- Under a mobile robot, two of these pads take charging current from a floor dock.
- Datum: underside of a plastic insulator, 20 above the floor; z up.
- The insulator is 18 thick at the pad, with a 6.6 hole for a stud and, 7.5 from its axis, a 4 hole for a pin. The pads' axes lie 52 apart, and at least 15 must stay open between them.
- The dock's sprung contact slides in from the side, under the robot's skirt, which ends 20 above the floor, and must be pressed down to 15 above the floor, without catching.
- On top, a cable lug with a 6.4 mm eye, 1.5 thick, carries 20 A at up to 30 V. Its clamping force must not rest on the plastic, and tightening must not turn the pad.
- Indoor floors, with dust and damp mopping.
- 400 a year.

Current should cross as few joints as possible, so pad and stud are one piece, turned from copper bar and nickel plated against tarnish.

The pad is 32 mm across and 5 thick, which puts its face 15 mm above the floor and leaves 20 mm between neighbours. From a 20 mm flat face a cone rises to the rim at about 34°, so the dock's contact rides down it from any side. The cone ends 19 mm above the floor, under a 1 mm upright rim: the dock's contact must stand lower than 19 mm when free, or it can strike that rim.

The M6 stud is 32 mm long. That passes the 18 mm insulator and leaves room for a thin nut, the lug and a lock nut; the lug is clamped between the nuts, clear of the plastic. The thread covers only the last 17 mm. At its root 20 A flows through about 18 mm², or 1.1 A/mm².

A 4 mm hole, 7.5 mm off centre, takes a pin into the insulator against turning. It opens in the contact face, so the pin must sit below the surface.

The part in CadQuery (millimetres):

```python
"""Charging contact. A pad on an M6 stud. The dock's sprung contact passes under the skirt, and rides down the cone."""

import cadquery as cq

DOWEL_D = 4
CONTACT_D = 32
CONTACT_FACE_D = 20
CONTACT_T = 5
CONTACT_STUD = 32
CONTACT_PIN_X = 7.5


def section(points):
    """The half section (r, z) of a round piece."""
    return cq.Workplane("XZ").polyline(points).close()


r = CONTACT_D / 2
contact = (
    section([(0, -CONTACT_T), (CONTACT_FACE_D / 2, -CONTACT_T), (r, -1), (r, 0), (3, 0), (3, CONTACT_STUD - 0.7), (2.3, CONTACT_STUD), (0, CONTACT_STUD)])
    .revolve(360, (0, 0, 0), (0, 1, 0))
    .copyWorkplane(cq.Workplane("XY"))
    .pushPoints([(CONTACT_PIN_X, 0)])
    .hole(DOWEL_D)
)

result = contact
```
